Upper housing of a suction head that hangs under a robot's tool flange. It hides the springs and hoses and keeps wood dust off them. Datum: tool axis and flange face, seen from above, mm.

- Its top is clamped between the flange, Ø90, and a plate of 146 × 204, corners cut by 28. A Ø40 centring ring, four M6 screws on Ø63 at 45° and a 6 mm dowel at (0, 31.5) pass through.
- Two M14 bulkhead fittings at (−56, −64) and (−36, −84).
- One M5 clip screw at (25, −89).
- Below, a separate tier of 140 × 198, corners cut by 26, rises to 43 below the flange face. It moves up by another 10 and must never touch.
- Head's outline at most 180 × 240.
- 150 a year; moving weight matters.

The top lies in a clamped joint, so it should be thin and even: 1 mm steel sheet. The same sheet, folded down on eight sides, makes the walls. A laser-cut star and a press brake need no tooling of their own at this number.

The pan measures 160 × 218 mm with 30 mm corners. The plate fits inside clear of the bends, and the moving tier has at least 9 mm of air all round. The walls are 50 mm deep and so overlap that tier by 7 mm at rest, which shields the gap from dust.

Bends stop 1 mm short of each corner so that the sheet doesn't tear, and the flanges widen beyond them to close the corner. The short sides are folded first.

Holes are clearance only, since ring and dowel locate the head elsewhere. Cut edges are brushed round, because the sheet is too thin to tumble, and the cover is powder-coated, except in the clamped joint. There the coat would creep and slacken the four M6 screws, so the top is masked to Ø92 round the tool axis above, and below wherever the plate touches it and 1 mm beyond. Flange and plate then bear on bare steel, and no coat farther out holds the plate off.

The part in build123d (millimetres):

```python
"""Head cover."""

import math
from collections import namedtuple
from build123d import *

UP = (0, 0, 1)
FAR = (0, 1, 0)
NEAR = (0, -1, 0)
FRONT = (1, 0, 0)
CLEAR = {3: 3.4, 4: 4.5, 5: 5.5, 6: 6.6, 8: 9, 10: 11, 12: 13.5}
Clip = namedtuple("Clip", "bore wall wide legs screw reach end")  # a rubber-lined P-clip
COIL_CLIP = Clip(10, 2.3, 12, 1.6, 5, 13, 19)
COIL_END = (25, -76)
COIL_SPACER = (5.3, 10, 8)
UPPER_TIER = (160, 218, 30, 50)
COVER_T = 1
COVER_BEND = 1
CORNER_RELIEF, CORNER_WING = 1, 0.3  # the bends stop short of the corners, and the flanges close them above
FLANGE_CIRCLE = 63
FLANGE_PILOT = 40
HEAD_AIR = (-56, -64)
HEAD_SIGNAL = (-36, -84)
BULKHEAD = (14, 15)


def polar(r, angle):
    return r * math.cos(math.radians(angle)), r * math.sin(math.radians(angle))


def side(y):
    """A sketch plane across the robot at y; its u is x, its v is z."""
    return Plane.XZ.offset(-y)


def facing(at, way, turn=0):
    """A place whose z points along way."""
    square = FRONT if abs(way[0]) < 1e-6 else FAR if abs(way[1]) < 1e-6 else UP
    return Location(Plane(at, square, way)) * Rot(0, 0, turn)


def ring(place, r, angles, z=0):
    """Points on a bolt circle round a place's z axis."""
    return [tuple((place * Pos(*polar(r, a), z)).position) for a in angles]


def bend_points(before, at, after, r):
    """Start, middle and end of the arc of radius r that rounds a corner."""
    a, b = (before - at).normalized(), (after - at).normalized()
    half = math.radians(a.get_angle(b)) / 2
    return at + a * (r / math.tan(half)), at + (a + b).normalized() * (r / math.sin(half) - r), at + b * (r / math.tan(half))


def outline(*points):
    """A face through corners (u, v), or (u, v, radius) where they are rounded."""
    at = [Vector(p[0], p[1]) for p in points]
    bends = [bend_points(at[k - 1], at[k], at[(k + 1) % len(at)], p[2]) if len(p) > 2 and p[2] else (at[k],) for k, p in enumerate(points)]
    edges = []
    for bend, following in zip(bends, bends[1:] + bends[:1]):
        if len(bend) == 3:
            edges.append(Edge.make_three_point_arc(*bend))
        if (following[0] - bend[-1]).length > 1e-6:
            edges.append(Edge.make_line(bend[-1], following[0]))
    face = Face(Wire(edges))
    return face if face.normal_at().Z > 0 else -face


def oblong(u0, u1, v0, v1, r=0):
    return outline((u0, v0, r), (u1, v0, r), (u1, v1, r), (u0, v1, r))


def octagon(w, h, corner):
    return [(w / 2, h / 2 - corner), (w / 2 - corner, h / 2), (corner - w / 2, h / 2), (-w / 2, h / 2 - corner),
            (-w / 2, corner - h / 2), (corner - w / 2, -h / 2), (w / 2 - corner, -h / 2), (w / 2, corner - h / 2)]


def across(shape, y0, y1, mode=Mode.ADD, taper=0):
    """Extrudes a side outline (x, z) from y0 to y1."""
    extrude(side(y0) * shape, abs(y1 - y0), dir=FAR if y1 > y0 else NEAR, taper=taper, mode=mode)


def upright(shape, z0, z1, mode=Mode.ADD):
    """Extrudes a plan outline (x, y) from z0 to z1."""
    extrude(Plane.XY.offset(z0) * shape, z1 - z0, dir=UP, mode=mode)


def disc(r, u=0, v=0):
    return Pos(u, v) * Face(Wire.make_circle(r))


def bent(path, t, r):
    """The section of a sheet t thick: path is one of its faces, the metal lies to its left, and each bend has r inside."""
    at = [Vector(*p) for p in path]
    ways = [(b - a).normalized() for a, b in zip(at, at[1:])]
    left = [Vector(-w.Y, w.X) * t for w in ways]
    turns = [a.cross(b).Z > 0 for a, b in zip(ways, ways[1:])]
    face = [path[0], *[(*p, r + t * turn) for p, turn in zip(path[1:], turns)], path[-1]]
    back = [at[0] + left[0], *[p + (a + b) / (1 + a.dot(b) / t ** 2) for p, a, b in zip(at[1:], left, left[1:])], at[-1] + left[-1]]
    return outline(*face, *[(p.X, p.Y, radius) for p, radius in zip(back, [0, *[r + t * (not turn) for turn in turns], 0])][::-1])


def flat_sheet(shape, t, *cuts):
    with BuildPart() as sheet:
        upright(shape, 0, t)
        for cut in cuts:
            upright(cut, 0, t, Mode.SUBTRACT)
    return sheet.part


def holes_at(spots, d):
    return [disc(d / 2, u, v) for u, v in spots]


TOOL_BOLTS, TOOL_DOWEL = [polar(FLANGE_CIRCLE / 2, a) for a in range(45, 360, 90)], polar(FLANGE_CIRCLE / 2, 90)
HEAD_CLIP_FACE = facing((*COIL_END, COIL_SPACER[2]), UP, -90)
HEAD_CLIP_SCREW = ring(HEAD_CLIP_FACE, COIL_CLIP.reach, [0])[0][:2]


def pan_floor(tier):
    """The corners of a pan's flat floor, inside its bends."""
    inset = COVER_T + COVER_BEND
    return octagon(tier[0] - 2 * inset, tier[1] - 2 * inset, tier[2] - inset * (2 - math.sqrt(2)))


def head_cover_cuts():
    """As seen from inside the cover, which hangs floor up."""
    flipped = lambda spots: [(x, -y) for x, y in spots]
    return [disc(FLANGE_PILOT / 2 + 0.5), *holes_at(flipped([*TOOL_BOLTS, TOOL_DOWEL]), CLEAR[6]), *holes_at(flipped([HEAD_AIR, HEAD_SIGNAL]), BULKHEAD[0] + 0.4),
            *holes_at(flipped([HEAD_CLIP_SCREW]), CLEAR[COIL_CLIP.screw])]


tier = UPPER_TIER
cuts = head_cover_cuts()
end_holes = ()

floor, out = [Vector(p) for p in pan_floor(tier)], COVER_T + COVER_BEND
with BuildPart() as sheet:
    add(flat_sheet(outline(*pan_floor(tier)), COVER_T, *cuts))
    for a, b in zip(floor, floor[1:] + floor[:1]):
        along = (b - a).normalized()
        section = Plane(a, along.cross(Vector(UP)), -along)
        extrude(section.offset(-CORNER_RELIEF) * bent(((0, 0), (out, 0), (out, tier[3])), COVER_T, COVER_BEND), (b - a).length - 2 * CORNER_RELIEF, dir=along)
        extrude(section.offset(CORNER_WING) * oblong(COVER_BEND, out, out + 2 * CORNER_RELIEF, tier[3]), (b - a).length + 2 * CORNER_WING, dir=along)
    for hole in end_holes:
        across(hole, -tier[1], tier[1], Mode.SUBTRACT)

result = sheet.part
```
